- Holds two antennas and guides the battery leads at a quadcopter's tail; 1,000 a year.
- Datum: craft's axis and underside; y aft, z up.
- Bottom plate's top at z = 3, ending at y = 76.4; top plate at z 33 to 35, ending at y = 75 with a central notch.
- Two hexagon posts, 5 mm across flats, join the plates at (±7.5, 70).
- Video antenna: points aft and 25° up. Its 3.9 mm ferrule ends at (0, 73, 13.5); behind that come a 3.2 mm neck, 1.2 mm long, and a flare to the 4 mm boot.
- Receiver dipole lies across at y 81.5, z 0.6: a 4 mm hub 9.4 mm long, with 2.6 mm necks beside it. It must not touch the ground on landing.
- Two 4.4 mm leads run aft at x = ±2.3, z 24.5, then bend up behind the top plate, whose edge they must not rub.
- A 2.5 mm cable tie at y = 62.5 must take pulls on the leads.
- Antennas fit without tools.

One piece must grip at three angles and spring in two places, for only a thousand craft a year. Sintered PA12 suits that: it is tough enough for snaps and needs neither a mould nor supports.

Two sleeves with 6 mm bores slide over the posts, and the plates shut them in, so the mount needs no screws. Two 1.6 mm cheeks run aft from them. They reach down to z = −1.8, just below the dipole's hub, and so meet the ground before it does. Each cheek has a clip with a 2 mm mouth for the 2.6 mm neck.

The video antenna enters a sloping socket. Two slit jaws, 7.5 mm long, spread over its ferrule and close behind it with a 3.3 mm lip.

The leads lie on a shelf at z = 22.3. The tie wraps leads and shelf together, and wider lugs keep it from slipping off. Above, a 1.2 mm rim lines the top plate's notch and stands 0.4 mm proud, so the leads meet nylon and not a cut edge. Its top and bottom edges are rounded by 0.4 mm. The leads, which bend up to y = 80 at a radius of 14 mm, would press about 0.16 mm into a square lower edge at z = 31, so the rim starts at z = 32, which clears them by over 0.4 mm.

The part in CadQuery (millimetres):

```python
"""Antenna mount. Slides over both tail standoffs and is shut in by the plates. It holds both antennas, and leads the battery leads out round the top plate's edge."""

import math
import cadquery as cq

BOTTOM_T = 3
ARM_T = 5
CLAMP_T = 2
TOP_T = 2
MAIN_STANDOFF = 23
ARM_TOP = BOTTOM_T + ARM_T
CLAMP_TOP = ARM_TOP + CLAMP_T
TOP_Z = CLAMP_TOP + MAIN_STANDOFF
TAIL_STANDOFF = TOP_Z - BOTTOM_T
TAIL_SPAN, TAIL_Y = 15, 70
TAIL_POSTS = [(-TAIL_SPAN / 2, TAIL_Y), (TAIL_SPAN / 2, TAIL_Y)]
TOP_EDGE = [(0, -33, 7), (7.5, -40, 3), (16.5, -40, 4), (23, -33, 6), (30.5, -34, 4), (34.5, -27, 4), (25, -18, 12), (20.5, -8, 12), (20.5, 12, 12), (25, 19, 8),
            (34.5, 25.5, 4), (31, 33, 4), (19, 36, 6), (14.5, 45, 10), (15.5, 54, 10), (11.5, 67, 8), (12, 75, 4), (4, 75, 1.5), (3, 69.5, 2.5)]
LEAD_D = 4.4
LEAD_Z = 24.5
TIE_W = 2.5
TIE_Y = 62.5
ANTENNA_AT, ANTENNA_SLOPE = (0, 73, 13.5), 25  # the straight video antenna, from the lips of its socket
BOOT_D = 4
BOOT_FROM = 2.5
AERIAL_AT = (0, 81.5, 0.6)
AERIAL_NECK = (2.6, 16)
MOUNT_D, MOUNT_BORE, PRINT_PLAY, CHEEK_X, CHEEK_T, YOKE_T = 8.4, 6, 0.2, 4.9, 1.6, 2
CHEEK = [(TAIL_Y, BOTTOM_T, 0), (77, BOTTOM_T, 0), (77, -1.8, 1), (84.3, -1.8, 0.3), (84.3, 4, 3), (87.5, 16.5, 1), (84.5, 23, 1), (75.5, 24, 4), (74.2, TOP_Z, 0), (TAIL_Y, TOP_Z, 0)]
CHEEK_WINDOW = [(76.5, 6, 1.5), (82, 6, 1.5), (83, 13.5, 1.5), (76.5, 11, 1.5)]
SOCKET_D, SOCKET_DEEP, LIP_BORE, LIP_L, JAW_L, JAW_SLIT = 6.2, 14, 3.3, 1.2, 7.5, 2.2
CLIP_GAP, CLIP_SLIT = 2, (3.3, 0.8)
SHELF_TOP, SHELF_T, SHELF_W, SHELF_LUG = LEAD_Z - LEAD_D / 2, 2, 7, (10.5, 2)
GUARD_T, GUARD_HALF, GUARD_PROUD = 1.2, 6.5, 0.4


def outline(plane, corners):
    """A closed wire on a workplane from corners (x, y, radius), each rounded by a tangent arc."""
    points, ends = [cq.Vector(x, y) for x, y, _ in corners], []
    for k, (_, _, radius) in enumerate(corners):
        p = points[k]
        back, on = (points[k - 1] - p).normalized(), (points[(k + 1) % len(points)] - p).normalized()
        half = math.acos(back.dot(on)) / 2
        run = radius / math.tan(half)
        ends.append((p + back * run, p + (back + on).normalized() * (radius / math.sin(half) - radius), p + on * run))
    wire = plane.moveTo(ends[-1][2].x, ends[-1][2].y)
    for (first, middle, last), (_, _, radius) in zip(ends, corners):
        wire = wire.lineTo(first.x, first.y)
        if radius:
            wire = wire.threePointArc((middle.x, middle.y), (last.x, last.y))
    return wire.close()


def flipped(corners):
    return [(-x, y, r) for x, y, r in reversed(corners)]


def symmetric(half):
    return half + [c for c in flipped(half) if c[0]]


def lead_guard():
    """A rounded wall along the top plate's notch and the corners beside it."""
    base = TOP_Z - YOKE_T / 2  # above the yoke's underside, clear of the leads' bend
    height = YOKE_T / 2 + TOP_T + GUARD_PROUD

    def plate(play):
        return outline(cq.Workplane("XY", origin=(0, 0, base)), symmetric(TOP_EDGE)).offset2D(play, "arc").extrude(height)

    window = cq.Workplane("XY", origin=(0, TAIL_Y, base)).rect(2 * GUARD_HALF, TAIL_SPAN).extrude(height)
    guard = plate(PRINT_PLAY + GUARD_T).cut(plate(PRINT_PLAY)).intersect(window)
    return guard.faces("<Z or >Z").edges().fillet(GUARD_T / 3)


bore, lug_y = BOOT_D + PRINT_PLAY, TIE_Y - TIE_W / 2 - PRINT_PLAY

cheek = outline(cq.Workplane("YZ", origin=(CHEEK_X, 0, 0)), CHEEK).extrude(CHEEK_T)
cheek = cheek.cut(outline(cq.Workplane("YZ", origin=(CHEEK_X, 0, 0)), CHEEK_WINDOW).extrude(CHEEK_T))

# the dipole's clip, open astern
clip_at = (CHEEK_X, AERIAL_AT[1], AERIAL_AT[2])
clip_mouth = [(0, -CLIP_GAP / 2), (1.6, -CLIP_GAP / 2), (3.2, -AERIAL_NECK[0] / 2 - PRINT_PLAY),
              (3.2, AERIAL_NECK[0] / 2 + PRINT_PLAY), (1.6, CLIP_GAP / 2), (0, CLIP_GAP / 2)]
cheek = (
    cheek
    .cut(cq.Workplane("YZ", origin=clip_at).circle((AERIAL_NECK[0] + PRINT_PLAY / 2) / 2).extrude(CHEEK_T))
    .cut(cq.Workplane("YZ", origin=clip_at).moveTo(-CLIP_SLIT[0] / 2, 0).rect(*CLIP_SLIT).extrude(CHEEK_T))
    .cut(cq.Workplane("YZ", origin=clip_at).polyline(clip_mouth).close().extrude(CHEEK_T))
)
mount = cheek.mirror("YZ", union=True)

# sleeves
mount = mount.union(
    cq.Workplane("XY", origin=(0, 0, BOTTOM_T)).pushPoints(TAIL_POSTS).circle(MOUNT_D / 2).extrude(SHELF_TOP - BOTTOM_T)
)

# the leads' shelf, with lugs that keep the tie on
shelf = (
    cq.Workplane("XY", origin=(0, 0, SHELF_TOP))
    .moveTo(0, TAIL_Y).rect(TAIL_SPAN, MOUNT_D - 2).extrude(-SHELF_T)
    .union(
        cq.Workplane("XY", origin=(0, 0, SHELF_TOP))
        .moveTo(0, (TAIL_Y + lug_y) / 2).rect(SHELF_W, TAIL_Y - lug_y).extrude(-SHELF_T)
    )
    .union(
        cq.Workplane("XY", origin=(0, 0, SHELF_TOP))
        .moveTo(0, lug_y - SHELF_LUG[1] / 2).rect(*SHELF_LUG).extrude(-SHELF_T)
        .edges("|Z").fillet(0.6)
    )
)
mount = mount.union(shelf)

# yoke
mount = mount.union(
    cq.Workplane("XY", origin=(0, TAIL_Y, TOP_Z)).slot2D(TAIL_SPAN + MOUNT_D, MOUNT_D).extrude(-YOKE_T)
)
mount = mount.union(lead_guard())

# the video antenna's socket, whose two jaws spring over the ferrule
slope = math.radians(ANTENNA_SLOPE)
ANTENNA = cq.Plane(origin=ANTENNA_AT, xDir=(1, 0, 0), normal=(0, math.cos(slope), math.sin(slope)))
socket_bore = [(0, 0), (LIP_BORE / 2, 0), (LIP_BORE / 2, LIP_L), (bore / 2, BOOT_FROM), (bore / 2, SOCKET_DEEP - 0.5), (bore / 2 + 0.5, SOCKET_DEEP), (0, SOCKET_DEEP)]
mount = (
    mount
    .union(cq.Workplane(ANTENNA).circle(SOCKET_D / 2).extrude(SOCKET_DEEP))
    .union(
        cq.Workplane(ANTENNA).workplane(offset=SOCKET_DEEP)
        .rect(2 * CHEEK_X + CHEEK_T, SOCKET_D + 0.4).extrude(-(SOCKET_DEEP - JAW_L - 0.5))
    )
    .cut(
        cq.Workplane(ANTENNA).transformed(rotate=(90, 0, 0))
        .polyline(socket_bore).close().revolve(360, (0, 0, 0), (0, 1, 0))
    )
    .cut(cq.Workplane(ANTENNA).rect(SOCKET_D + 0.2, JAW_SLIT).extrude(JAW_L))
)

mount = mount.cut(
    cq.Workplane("XY", origin=(0, 0, BOTTOM_T)).pushPoints(TAIL_POSTS).circle(MOUNT_BORE / 2).extrude(TAIL_STANDOFF)
)

result = mount
```
